- Job: carry coolant through a short braided hose, as its only seal and only wetted piece.
- Coolant: water with 25% propylene glycol, 5 to 60 °C, for ten years; 11 l/min at no more than 1.5 m/s.
- Both ends must accept a barbed tail that takes bores of 12.3 to 13.5 mm.
- Measure lengths from the end where the layers are stepped back. A braid of 0.55 mm steel wire is wound tightly round this part from 14 mm to 86 mm, where both are cut flush. The first 14 mm stays bare for inspection.
- The inside of the braid lies on a 14.8 mm diameter. Its wires must bed at least 0.3 mm into this part, with at least 0.6 mm left beneath them.
- An outer rubber layer is cured onto it through the weave, in steam at 160 °C.
- Pressure: 16 bar, backed by the braid. The first 28 mm is trimmed off before use.
- Quantity: 200,000 a year.

The coolant and the steam cure settle the material: EPDM, which suits warm water and glycol and can vulcanise to the outer layer.

At 11 l/min, 1.5 m/s needs a bore of at least 12.5 mm. I take 13.0 mm, held to ±0.3 mm, which gives 1.45 m/s at the smallest and stays inside the tail's range.

The outside is 15.5 mm. Wires lying on 14.8 mm then bed (15.5 − 14.8) / 2 = 0.35 mm deep and leave 0.9 mm of rubber beneath them. I don't form grooves for them, because the braid presses its own into the uncured rubber.

The wall is 1.25 mm all round. It only has to seal, since the braid takes the pressure. One constant section lets the tube be extruded over a mandrel, which holds the bore true while the wire is wound on. It's cut square at 86 mm, flush with the braid at the far end.

CAD program (FreeCAD, mm):

```python
"""Tube."""

import FreeCAD as App
import Part
from FreeCAD import Vector

LENGTH = 86.0  # all three layers are cut flush at the far end
BORE = 13.0  # DN 12.5 (1/2 inch), for a barbed hose tail
TUBE_OD = 15.5  # also the cover's bore: its rubber fills the weave and meets the tube

origin = Vector(0, 0, 0)
axis = Vector(1, 0, 0)

outer = Part.makeCylinder(TUBE_OD / 2, LENGTH, origin, axis)
bore = Part.makeCylinder(BORE / 2, LENGTH, origin, axis)

result = outer.cut(bore)
Part.show(result)
```
